- The body of a drive unit under a hand cart: holds the gearbox, shields the wheel, houses board and battery. 2,000 a year.
- Datum: the wheel's axis and outer face; y runs rearward, z up.
- Wheel: 158 mm across, y -3 to 54.
- Gearbox: two halves clamp the chassis from both sides near y 60. A 68.4 mm ring on the axis and a 29.8 mm boss 40 mm aside pass through, with eight 7 mm bosses 39.3 mm from the nearer centre, six for M4 screws and two for dowels.
- Top plate: rests at z 91.5 on six points, x ±54 at y 10, ±26.5 at 80, ±58 at 141. A 2 mm foam gasket, squeezed to 1.3 mm, seals it to the rim. Four bosses hang from it to z 75, x ±52.5 at y 51.5 and 152.5.
- Board: underside at z 85.9, 120 mm wide but 93 mm from y 133 to 161, y 87 to 183, sockets on its rear edge.
- Battery: within 89 mm of the axis, between z -42.4 and 62.2, removed rearward.
- Rear cover: closes the back, with a gasket in a groove along its edge and four M4 screws, x ±79.5 at z -39.5 and ±62 at z 67.8.
- On the rear wall: a cable cover with a gasket shuts in the sockets, a bung tied at x -60, z 82 shuts the USB window, and a button panel sits at x 52, z 82.
- Load: 490 N upward at y 27; 22 N m.
- Room: 210 mm wide, nothing below z -54.
- Hosed down; -20 to 60 °C.

One piece has to be mudguard, gearbox wall, board tray and battery housing, which at this volume calls for a moulding. PBT-GF30 V0 is stiff, takes up little water and resists flame. The mould opens along the wheel's axis, and one slide from above forms the tray.

The gearbox wall is 4 mm thick. The wheel's load acts 33 mm in front of its middle, 490 x 33 = 16 N m, so ribs 9 mm high stiffen it from behind. An O-ring groove runs round the gearbox in its front face. The screws clamp plastic, and creep will cost some grip, the more so toward 60 °C.

The mudguard's arch has an 82.3 mm radius, 3.3 mm clear of the tread. Six bosses carry the plate on brass inserts; the wheel's load lies between the front and middle pairs and presses on them.

The back is open, so the battery can slide out. Its edge slants from y 87 at the belly to 167 under the tray, and a 1.1 mm tongue along it presses the rear cover's gasket.

The part in CadQuery (millimetres):

```python
"""Chassis."""

import math
import cadquery as cq

DRAFT = 0.6  # degrees, mouldings
PEG_X = {"options": (-3.85, 3.85), "command": (-2.35, 2.35), "charge": (0.0,), "stop": (0.0,)}
INSERT_HOLE, INSERT_KNURL, INSERT_L = 5.6, 6.3, 8.0  # heat-set inserts M4
WALL_Y = (58.0, 62.0)
CENTRES = 40.0  # two helical stages, reverted
COVER_BOSS_R = 3.5
GEAR_GROOVE_R = 45.0
GEAR_GROOVE_W = 2.7
GEAR_GROOVE_DEPTH = 1.55
WALL_EYES = ((0.0, 34.3), (CENTRES, 15.0))
GEAR_SCREW_R = 39.3
SKIN_R, SKIN_FLAT, SKIN_BLEND, BELLY_Z, CHEEK_WALL, WALL_EDGE = 94.0, 68.0, 25.0, -47.5, 4.3, 1.5
TOP_Z, TAIL_Y, TRAY_WALL = 90.2, 187.0, 3.2
TRAY_FLOOR, SHELF = (62.5, 66.0), (72.6, 75.5)
SEAM, SEAM_GAP = [(87.0, BELLY_Z), (129.5, 7.0), (167.0, 62.5)], 0.5
SIDE_WALL, SEAM_GROOVE, TONGUE_W, SEAM_BOSS_R = 3.4, (1.7, 4.5), 1.1, 6.3  # a tongue on the chassis enters the cover's groove (width, depth), inboard of the screws
SEAM_GASKET = (1.35, 3.5)
SEAM_SQUEEZE = 0.8
STEP_Y = SEAM[-1][0]
HOOD_X, HOOD_Y, HOOD_CORNER, HOOD_FLOOR, ARCH_R = 64.0, 50.0, 10.0, 70.5, 82.3
HOOD_SIDE = [(62.8, 70.0, 3), (59.0, 66.0, 1.5), (64.0, 59.5, 0.6), (61.5, 57.2, 0.6)]  # its skirt and the lip under it
HOOD_FLARE = (3.3, 6.0)  # how far skirt and lip sweep out into the wall
FLARE_CORE = (64.3, 58.2)  # x, z: the lip's root is cored from behind
REAR_Y = 223.0
LOW_SCREW = (79.5, -39.5)
HIGH_SCREW = (62.0, 67.8)
LOW_SEAT_Y = 108.0
WALL_HOLES, DIMPLE_X = [(80.5, 39.5, 6.0), (*LOW_SCREW, 16.0)], 90.0  # x, z, depth
SLEEVE_L = 18.0
PLATE_Z = (91.5, 95.0)
PLATE_SCREWS = [(s * x, y) for x, y in ((54.0, 10.0), (26.5, 80.0), (58.0, 141.0)) for s in (-1, 1)]
DRIVE_BOARD_Z = 85.9
DRIVE_BOARD_HOLES = [(s * 41.0, y) for y in (92.0, 156.0) for s in (-1, 1)]
PORTS = {"options": (23.5, 18.6, 7.4), "command": (3.4, 15.6, 7.4), "charge": (-12.2, 9.6, 7.4), "stop": (-26.4, 12.6, 7.4), "usb": (-46.0, 7.6, 2.8)}  # x on the board's rear edge, width, height
PORT_PLAY, LATCH_Z, USB_WINDOW = 0.4, 75.6, (11.5, 9.2)  # the windows leave room for the plugs' latches and a micro-B plug's body of 10.6 x 8.5
TETHER = (-60.0, 82.0)
TETHER_HOLE = 2.4
FLOOR_WINDOW = (44.0, 40.0, 137.0)  # for the leads: width, length, y
PANEL = (52.0, 82.0, 20.0, 13.0)  # on button and two lights: x, z, width, height


def polar(r, angle, centre=(0.0, 0.0)):
    return (centre[0] + r * math.cos(math.radians(angle)), centre[1] + r * math.sin(math.radians(angle)))


def lean(length, angle=DRAFT):
    return length * math.tan(math.radians(angle))


def both(points):
    """The points and their mirror images in x."""
    return [(s * p[0], *p[1:]) for p in points for s in (-1, 1)]


def mirrored(half):
    """A whole outline from its right half."""
    return [*half, *((-p[0], *p[1:]) for p in reversed(half))]


def outline(corners, plane):
    """A closed wire through corners (a, b) or (a, b, radius), rounded where they name a radius."""
    sketch = cq.Workplane(plane)
    for i, corner in enumerate(corners):
        here = cq.Vector(*corner[:2])
        start, arc = here, None
        if len(corner) == 3:
            back, on = ((cq.Vector(*corners[k % len(corners)][:2]) - here).normalized() for k in (i - 1, i + 1))
            half, r = back.getAngle(on) / 2, corner[2]
            leg = r / math.tan(half)
            start = here + back * leg
            arc = (here + (back + on).normalized() * (r / math.sin(half) - r), here + on * leg)
        sketch = sketch.lineTo(start.x, start.y) if i else sketch.moveTo(start.x, start.y)
        if arc:
            sketch = sketch.threePointArc(*arc)
    return sketch.close()


def loft(sections, ruled=False):
    return cq.Workplane(obj=cq.Solid.makeLoft([s.val() for s in sections], ruled))


def joined(pieces):
    whole = pieces[0]
    for piece in pieces[1:]:
        whole = whole.union(piece)
    return whole


def across(y):
    """The plane square to the wheel's axis at y, with x to the right and z up."""
    return cq.Plane.XZ((0, y, 0))


def box_corners(x, y, radius):
    return [(x[0], y[0], radius), (x[1], y[0], radius), (x[1], y[1], radius), (x[0], y[1], radius)]


def peg(r0, r1, z0, z1):
    """A boss or a cored hole on the z axis."""
    return outline([(0, z0), (r0, z0), (r1, z1), (0, z1)], across(0)).revolve(360, (0, 0, 0), (0, 1, 0))


def peg_y(r0, r1, y0, y1):
    return peg(r0, r1, y0, y1).rotate((0, 0, 0), (1, 0, 0), -90)


def rib(start, end, tip_z, root_z, width, draft=1.5):
    """A drafted rib from start to end (x, y), as wide as width at its tip."""
    way = cq.Vector(*end) - cq.Vector(*start)
    root = width / 2 + lean(abs(root_z - tip_z), draft)
    plane = cq.Plane((*start, 0), cq.Vector(0, 0, 1).cross(way), way)
    return outline([(-width / 2, tip_z), (width / 2, tip_z), (root, root_z), (-root, root_z)], plane).extrude(way.Length)


def gear_screws():
    waist = (CENTRES / 2, math.sqrt(GEAR_SCREW_R ** 2 - CENTRES ** 2 / 4))
    return [(x, s * y) for x, y in (polar(GEAR_SCREW_R, 135), waist, polar(GEAR_SCREW_R, 32, (CENTRES, 0))) for s in (-1, 1)]


def gear_dowels():
    return [(-GEAR_SCREW_R, 0.0), polar(GEAR_SCREW_R, -85, (CENTRES, 0))]


def skin(y, inset, belly):
    """The housing's section at y: round cheeks, a flat belly, and a blend into the tray's flat sides."""
    r, centre = SKIN_R - inset, cq.Vector(SKIN_FLAT + SKIN_BLEND, math.sqrt((SKIN_R + SKIN_BLEND) ** 2 - (SKIN_FLAT + SKIN_BLEND) ** 2))
    foot, waist, neck = cq.Vector(math.sqrt(r * r - belly * belly), belly), centre.normalized() * r, cq.Vector(SKIN_FLAT - inset, centre.y)
    hollow = centre + (waist + neck - centre * 2).normalized() * (SKIN_BLEND + inset)

    def flip(p):
        return cq.Vector(-p.x, p.y)

    return (
        cq.Workplane(across(y))
        .moveTo(-foot.x, foot.y)
        .lineTo(foot.x, foot.y)
        .threePointArc((r, 0), waist)
        .threePointArc(hollow, neck)
        .lineTo(neck.x, PLATE_Z[1])
        .lineTo(-neck.x, PLATE_Z[1])
        .lineTo(-neck.x, neck.y)
        .threePointArc(flip(hollow), flip(waist))
        .threePointArc((-r, 0), flip(foot))
        .close()
    )


def taper(y):
    return lean(y - WALL_Y[0])


def drafted_skin(y0, y1, wall=0.0, way=1):
    """The housing's outside between y0 and y1, or a room wall inside it; a negative way lets the room widen to the rear."""
    return loft([skin(y, wall + way * taper(y), BELLY_Z + wall + way * taper(y)) for y in (y0, y1)], ruled=True)


def behind_seam(shift=0.0):
    """All that lies behind the curved seam and under the tray's shelf."""
    (y0, z0), (y1, z1), (y2, z2) = ((y + shift, z) for y, z in SEAM)
    far = REAR_Y + 60
    return (
        cq.Workplane("YZ")
        .moveTo(y0, z0)
        .threePointArc((y1, z1), (y2, z2))
        .lineTo(y2, SHELF[0])
        .lineTo(far, SHELF[0] + lean(far - y2))
        .lineTo(far, z0 - 60)
        .lineTo(y0, z0 - 60)
        .close()
        .extrude(2 * SKIN_R, both=True)
    )


def prism_y(corners, y0, y1, draft=0.0):
    """A shape across the unit drawn forward from y0 to y1; a positive draft narrows it on the way."""
    return outline(corners, across(y0)).extrude(y0 - y1, taper=draft)


def screw_corner(place, r):
    """The corner of the section that holds a screw of the battery cover, out to r round it."""
    x, z = place
    inner = (x - math.copysign(r, x), z - math.copysign(r, z))
    outer = (math.copysign(110, x), math.copysign(100, z))
    return [(*inner, r), (outer[0], inner[1]), outer, (inner[0], outer[1])]


def seam_line(offset_by=0.0):
    """The middle of the cover's edge as seen from behind, or a line so far outside it."""
    slope = (taper(STEP_Y) - taper(SEAM[0][0])) / (SEAM[-1][1] - BELLY_Z)  # the seam leans back, and the housing is drafted
    drop, lip, y = slope * SKIN_R, taper(SEAM[0][0]) + SIDE_WALL, SEAM[0][0] - 1
    room = cq.Face.makeFromWires(skin(y, lip - slope * BELLY_Z, BELLY_Z + lip + drop).val().translate(cq.Vector(0, 0, -drop)))
    cuts = [box_corners((-100, 100), (SHELF[0] - 0.3 - SIDE_WALL, 110), 1)]
    cuts += [screw_corner(p, SEAM_BOSS_R) for p in both([LOW_SCREW, HIGH_SCREW])]
    room = room.cut(*(cq.Face.makeFromWires(outline(c, across(y)).val()) for c in cuts))
    return room.Faces()[0].outerWire().offset2D(SIDE_WALL / 2 + offset_by)[0]


def seam_strip(width, near, far):
    """A strip all round the middle of the seam, from near to far behind the chassis' edge."""
    strip = cq.Solid.extrudeLinear(seam_line(width / 2), [seam_line(-width / 2)], cq.Vector(0, STEP_Y - SEAM[0][0] + 8, 0))
    return cq.Workplane(obj=strip).intersect(behind_seam(near)).cut(behind_seam(far))


def pocket(corners, floor, top=TOP_Z):
    return outline(corners, cq.Plane.XY((0, 0, top))).extrude(floor - top, taper=DRAFT)


def hood_section(y):
    """Skirt and lip, drafted toward the front and flared into the wall."""
    less, run = lean(max(HOOD_Y - y, 0)), max(y - HOOD_Y, 0) / (WALL_Y[0] + 0.4 - HOOD_Y)
    skirt, lip = HOOD_FLARE[0] * run - less, HOOD_FLARE[1] * run ** 2
    top, crease, nose, heel = HOOD_SIDE
    return outline(mirrored([(HOOD_X + skirt, TOP_Z), (top[0] + 1.3 * skirt, *top[1:]), (crease[0] + 1.3 * skirt + 0.3 * lip, *crease[1:]), (nose[0] + 1.3 * min(skirt, 0) + lip, nose[1] - 0.6 * lip, nose[2]),
                             (heel[0] + 0.8 * lip, heel[1] + 1.3 * less - 0.9 * lip, heel[2]), (40.0, 70.0 + 1.3 * less)]), across(y))


def hood():
    """The mudguard over the wheel, before its pockets are sunk."""
    front = WALL_Y[0]
    guard = loft([hood_section(0), hood_section(HOOD_Y)], ruled=True)
    guard = guard.union(loft([hood_section(HOOD_Y + (front + 0.4 - HOOD_Y) * k / 3) for k in range(4)]))
    for s in (-1, 1):
        z = HOOD_SIDE[1][1] + 1
        corner = cq.Workplane("XY", origin=(s * HOOD_X, 0, z)).rect(2 * HOOD_CORNER + 1.4, 2 * HOOD_CORNER).extrude(30)
        corner = corner.cut(cq.Workplane("XY", origin=(s * (HOOD_X - HOOD_CORNER - 0.7), HOOD_CORNER, z)).circle(HOOD_CORNER + 0.3).extrude(30))
        guard = guard.cut(corner)
    return guard.cut(peg_y(ARCH_R + lean(front), ARCH_R, 0, front + 1))


def tray_pockets():
    """What is sunk from above: the hood's pockets and the board's tray, less their bosses."""
    x, t = HOOD_X - 1.2 - TRAY_WALL, TRAY_WALL

    def inner(y):
        return SKIN_FLAT - taper(y) - t

    sunk = []
    for y0, y1, corner in ((t, 27.0, HOOD_CORNER - t), (29.5, WALL_Y[0] - 0.4, 2.0)):
        sunk.append(pocket(mirrored([(x, y0, corner), (x, y1, 2.0)]), HOOD_FLOOR))
        sunk.append(pocket(mirrored([(x - 3.1, y0, max(corner - 3.1, 2.0)), (x - 3.1, y1, 2.0)]), HOOD_FLOOR - 8))
    sunk.append(pocket(mirrored([(x - 1, HOOD_Y - 5), (x + 5, WALL_Y[0] - 0.4, 1.0)]), HOOD_FLOOR + 2.5))
    sunk.append(pocket(mirrored([(x - 4.6, HOOD_Y - 2), (x + 2.4, WALL_Y[0] - 0.4, 1.0)]), HOOD_FLOOR - 10))
    tray = joined(sunk).cut(peg_y(ARCH_R + 3.2 + lean(WALL_Y[0]), ARCH_R + 3.2, 0, WALL_Y[0]))
    tray = tray.union(pocket(mirrored([(inner(WALL_Y[1]), WALL_Y[1] - 0.4, 2), (inner(STEP_Y), STEP_Y - t, 2)]), TRAY_FLOOR[1]))
    for s in (-1, 1):  # gutters thin the floor where it meets the cheeks
        tray = tray.union(pocket([(s * u, y, 1) for u, y in ((inner(132) - 4, 63), (inner(63) + 0.3, 63), (inner(132) + 0.3, 132), (inner(132) - 4, 132))][::s], TRAY_FLOOR[1] - 1.8))
    tray = tray.union(pocket(mirrored([(inner(STEP_Y - 8) - 0.05, STEP_Y - 8), (inner(TAIL_Y), TAIL_Y - t, 1.5)]), SHELF[1]))
    for u, y in PLATE_SCREWS:  # the walls are relieved round the bosses
        tray = tray.union(peg(6.4, 6.6, HOOD_FLOOR + 0.5 if y < HOOD_Y else TRAY_FLOOR[1], TOP_Z).translate((u, y, 0)))
        tray = tray.cut(peg(5.2, 4.9, HOOD_FLOOR - 9, TOP_Z).translate((u, y, 0)))
    for u, y in DRIVE_BOARD_HOLES:
        tray = tray.cut(peg(3.4, 3.1, TRAY_FLOOR[1], DRIVE_BOARD_Z).translate((u, y, 0)))
    for s in (-1, 1):
        tray = tray.cut(rib((s * HIGH_SCREW[0], STEP_Y - 12.5), (s * HIGH_SCREW[0], STEP_Y), HIGH_SCREW[1] + 5.3, TRAY_FLOOR[1] - 1, 11.0))
    return tray


def chassis_room():
    """The room behind the wall, less its ribs and bosses."""
    back, x = WALL_Y[1], SKIN_R + 5
    ribs = [((-70, -50), (-70, 65)), ((-50, -50), (-50, 65)), ((-90, 50), (90, 50)), *(((-95, z), (-50, z)) for z in (-25, 0, 25)), *(((u, 50), (u, 65)) for u in (-25, 0, 25, 50))]
    room = drafted_skin(back, TAIL_Y, CHEEK_WALL, -0.9)
    room = room.cut(outline([(back - 1, TRAY_FLOOR[0] - 0.3), (TAIL_Y, TRAY_FLOOR[0] - 0.3 + lean(TAIL_Y - back + 1)), (TAIL_Y, 100), (back - 1, 100)], cq.Plane.YZ()).extrude(x, both=True))
    for a, b in ribs:
        room = room.cut(rib((a[0], -a[1]), (b[0], -b[1]), back + 9, back - 1, 2.0, 1).rotate((0, 0, 0), (1, 0, 0), -90))
    for place, y in ((LOW_SCREW, LOW_SEAT_Y), (HIGH_SCREW, STEP_Y + 1)):
        r = SEAM_BOSS_R - 1.05
        for p in both([place]):
            room = room.cut(loft([outline(screw_corner(p, r), across(y)), outline(screw_corner(p, r + lean(y - back + 1)), across(back - 1))], ruled=True))
    for u, z, _ in both(WALL_HOLES[:1]):
        room = room.cut(peg_y(4.6, 4.5, back - 1, back + 5).translate((u, 0, z)))
    for u, z in both([FLARE_CORE]):
        room = room.union(peg_y(1.8, 2.0, WALL_Y[0] - 0.5, back + 0.5).translate((u, 0, z)))
    return room


def wall_openings():
    """The ways through the wall for the gear cover's bosses and the output gear."""
    places = (*((x, 0, r) for x, r in WALL_EYES), *((*p, COVER_BOSS_R + 0.15) for p in gear_screws() + gear_dowels()))
    return joined([peg_y(r, r + 0.1, *WALL_Y).translate((x, 0, -y)) for x, y, r in places])


def wall_holes():
    """The O-ring's groove and the small holes in the wall's face."""
    outer, inner = 2 * GEAR_GROOVE_R + GEAR_GROOVE_W, 2 * GEAR_GROOVE_R - GEAR_GROOVE_W
    holes = [
        cq.Workplane(across(WALL_Y[0]))
        .center(CENTRES / 2, 0)
        .slot2D(CENTRES + outer, outer)
        .slot2D(CENTRES + inner, inner)
        .extrude(-GEAR_GROOVE_DEPTH)
    ]
    for x, z, depth in both(WALL_HOLES):
        holes.append(peg_y(2.4, 2.4 - lean(depth), WALL_Y[0], WALL_Y[0] + depth).translate((x, 0, z)))
    for x in (-DIMPLE_X, DIMPLE_X):
        holes.append(peg_y(1.9, 1.4, WALL_Y[0], WALL_Y[0] + 1).translate((x, 0, 0)))
    return joined(holes)


LOW_INSERT_Y = LOW_SEAT_Y - SLEEVE_L


def port_window(name):
    x, w, _ = PORTS[name]
    return box_corners((x - w / 2 - PORT_PLAY, x + w / 2 + PORT_PLAY), (LATCH_Z, DRIVE_BOARD_Z + PORT_PLAY), 0.5)


def usb_window():
    (x, _, height), w, h = PORTS["usb"], USB_WINDOW[0] / 2, USB_WINDOW[1] / 2
    z = DRIVE_BOARD_Z - height / 2
    return box_corners((x - w, x + w), (z - h, z + h), 1.5)


def rear_holes():
    """Seats of the cover's inserts, the sockets' windows, and the ways for the panel's tail and the bung's stem."""
    r = INSERT_HOLE / 2
    holes = []
    for x, z in both([LOW_SCREW]):
        holes.append(peg_y(2.3, 2.4, LOW_SEAT_Y - 31.5, LOW_INSERT_Y - INSERT_L).translate((x, 0, z)))
        holes.append(peg_y(r, r, LOW_INSERT_Y - INSERT_L - 1, LOW_INSERT_Y).translate((x, 0, z)))
        holes.append(peg_y(INSERT_KNURL / 2 + 0.05, INSERT_KNURL / 2 + 0.2, LOW_INSERT_Y, LOW_SEAT_Y - 6).translate((x, 0, z)))
    for x, z in both([HIGH_SCREW]):
        holes.append(peg_y(r, r, STEP_Y - INSERT_L - 2, STEP_Y).translate((x, 0, z)))
    for window in (*map(port_window, PEG_X), usb_window()):
        holes.append(prism_y(window, TAIL_Y, TAIL_Y - TRAY_WALL - 0.3, 1.5))
    holes.append(prism_y(box_corners((PANEL[0] - 5, PANEL[0] + 5), (PANEL[1] - 1.5, PANEL[1] + 1.5), 0.8), TAIL_Y, TAIL_Y - TRAY_WALL - 0.3, 3))
    holes.append(peg_y(TETHER_HOLE / 2, TETHER_HOLE / 2 + 0.1, TAIL_Y - TRAY_WALL - 0.3, TAIL_Y).translate((TETHER[0], 0, TETHER[1])))
    return joined(holes)


def floor_window():
    w, length, y = FLOOR_WINDOW
    return pocket(box_corners((-w / 2, w / 2), (y - length / 2, y + length / 2), 4), TRAY_FLOOR[0] - 1, TRAY_FLOOR[1] + 1)


def tray_holes():
    """Seats of the plate's inserts over their cored bosses, and the pilots of the board's screws."""
    holes = []
    for x, y in PLATE_SCREWS:
        holes.append(peg(INSERT_HOLE / 2, INSERT_HOLE / 2, PLATE_Z[0] - INSERT_L - 1, PLATE_Z[0]).translate((x, y, 0)))
        holes.append(peg(2.4, 2.6, TRAY_FLOOR[1] + (1 if y < HOOD_Y else -1), PLATE_Z[0] - INSERT_L).translate((x, y, 0)))
    for x, y in DRIVE_BOARD_HOLES:
        holes.append(peg(1.0, 1.2, TRAY_FLOOR[1], DRIVE_BOARD_Z).translate((x, y, 0)))
    return joined(holes)


part = drafted_skin(WALL_Y[0], TAIL_Y)
part = part.faces("<Y").edges().filter(lambda e: abs(e.Center().x) > 1).fillet(WALL_EDGE)
part = part.cut(cq.Workplane("XY", origin=(0, 0, TOP_Z)).rect(4 * SKIN_R, 4 * TAIL_Y).extrude(20))
part = part.cut(chassis_room())
part = part.cut(behind_seam())
part = part.union(seam_strip(TONGUE_W, -0.5, SEAM_GAP + SEAM_GROOVE[1] - SEAM_GASKET[1] + SEAM_SQUEEZE))
part = part.union(hood())
for hollow in (tray_pockets(), wall_openings(), wall_holes(), rear_holes(), floor_window()):
    part = part.cut(hollow)
for x, y in PLATE_SCREWS:
    part = part.union(peg(4.9, 4.8, TOP_Z, PLATE_Z[0]).translate((x, y, 0)))
part = part.cut(tray_holes())

result = part
```
